A pool cleaner moves because this part slams two water ports shut in turn, driven only by the water flowing past it.

Measured from its pivot axis:

- The ports' raised rings lie in two planes, 26° each side of the middle and 4.15 mm from the axis. They reach out to 64 mm and are 32 mm wide. The part must cover and seal either one.
- The notch at the pivot has a radius of 4.15 mm.
- It hangs in two open cradles of 4.6 mm bore with mouths of 3.8 mm, in cheeks at least 47.2 mm apart. The chamber's walls stand 27.3 mm from the middle at the pivot.
- An arch of 77 mm radius closes the room below.
- With one port shut, a 16 mm ball must pass to the other.
- About twelve landings a second, with up to 1.6 N m; sand in the water, no grease.
- Clipped in and out by hand. 50,000 a year.

Twelve landings a second in sandy water call for something tough that also seals, so I mould it in TPU of 55 Shore D: stiff enough to keep its shape, soft enough to bed on the ring.

It is a wedge with sides at 18° from its middle. Between planes at 26° that gives a swing of 16°, and 16.9 mm stays open at the far port's edge for the ball. A length of 74 mm covers the ring with 10 mm to spare and clears the arch by 3 mm. The nose radius of 4 leaves 0.15 in the notch. A width of 46 leaves at least 0.6 mm a side, so that sand does not jam it.

Pockets from both sides leave 3 mm walls and a 3 mm middle web, which keeps the wedge light and all of it but the nose free of thick sections. The same two slides form the 4 mm trunnions, which snap through the 3.8 mm mouths. Both striking faces come from the cavity without a seam. The nose stays 7 mm thick from its crown to the pockets, because the trunnions root in it. It cools last and could sink where the ring's inner edge lands, so the gate goes at one end of the nose, and the pressure is held until the gate has set.

CAD program (FreeCAD, mm):

```python
"""Flapper. A hollow wedge that rocks on two trunnions and lands on either tube's mouth"""

import math
import FreeCAD as App
import Part
from FreeCAD import Vector

FLAPPER_R, FLAPPER_L, FLAPPER_W, FLAPPER_ANGLE, FLAPPER_WALL = 4, 74, 46, 18, 3
TRUNNION_D = 4
TRUNNION_L = 3.4


def sin(angle):
    return math.sin(math.radians(angle))


def cos(angle):
    return math.cos(math.radians(angle))


def wedge(x, nose_r, nose_z, end_r, corner_r, half_angle):
    """A V with a round nose at height nose_z, opening toward -z, its end round about the origin."""
    normal = Vector(0, cos(half_angle), sin(half_angle))
    along = Vector(0, sin(half_angle), -cos(half_angle))

    # The corner's centre, from its distances to the side and to the end
    across = nose_r + nose_z * sin(half_angle) - corner_r
    centre = normal * across + along * math.sqrt((end_r - corner_r) ** 2 - across ** 2)
    outward = centre * (1 / (end_r - corner_r))
    middle = normal + outward
    middle.normalize()

    at = Vector(x, 0, 0)
    right = [
        at + Vector(0, 0, nose_z) + normal * nose_r,
        at + centre + normal * corner_r,
        at + centre + middle * corner_r,
        at + outward * end_r,
    ]
    left = [Vector(p.x, -p.y, p.z) for p in right]
    curves = [
        Part.LineSegment(right[0], right[1]),
        Part.Arc(right[1], right[2], right[3]),
        Part.Arc(right[3], Vector(x, 0, -end_r), left[3]),
        Part.Arc(left[3], left[2], left[1]),
        Part.LineSegment(left[1], left[0]),
        Part.Arc(left[0], Vector(x, 0, nose_z + nose_r), right[0]),
    ]
    return Part.Wire([c.toShape() for c in curves])


def flapper_pocket(side):
    nose = 2.8
    nose_z = -(FLAPPER_WALL + nose - FLAPPER_R) / sin(FLAPPER_ANGLE)
    end_r = FLAPPER_L - FLAPPER_WALL
    depth = (FLAPPER_W - FLAPPER_WALL) / 2
    inset = depth * math.tan(math.radians(1))
    x = side * FLAPPER_W / 2
    mouth = wedge(x, nose, nose_z, end_r, 2.5, FLAPPER_ANGLE)
    floor = wedge(x - side * depth, nose - inset, nose_z, end_r - inset, 2.5 - inset, FLAPPER_ANGLE)
    return Part.makeLoft([mouth, floor], True, True)


r = TRUNNION_D / 2
outline = wedge(-FLAPPER_W / 2, FLAPPER_R, 0, FLAPPER_L, 1.5, FLAPPER_ANGLE)
flapper = Part.Face(outline).extrude(Vector(FLAPPER_W, 0, 0))
for side in (1, -1):
    flapper = flapper.cut(flapper_pocket(side))
    axis = Vector(side, 0, 0)
    base = axis * (FLAPPER_W / 2)
    trunnion = Part.makeCone(r, r - 0.04, TRUNNION_L - 0.4, base, axis)
    tip = Part.makeCone(r - 0.04, r - 0.4, 0.4, base + axis * (TRUNNION_L - 0.4), axis)
    flapper = flapper.fuse(trunnion.fuse(tip)).removeSplitter()

result = flapper
Part.show(result)
```
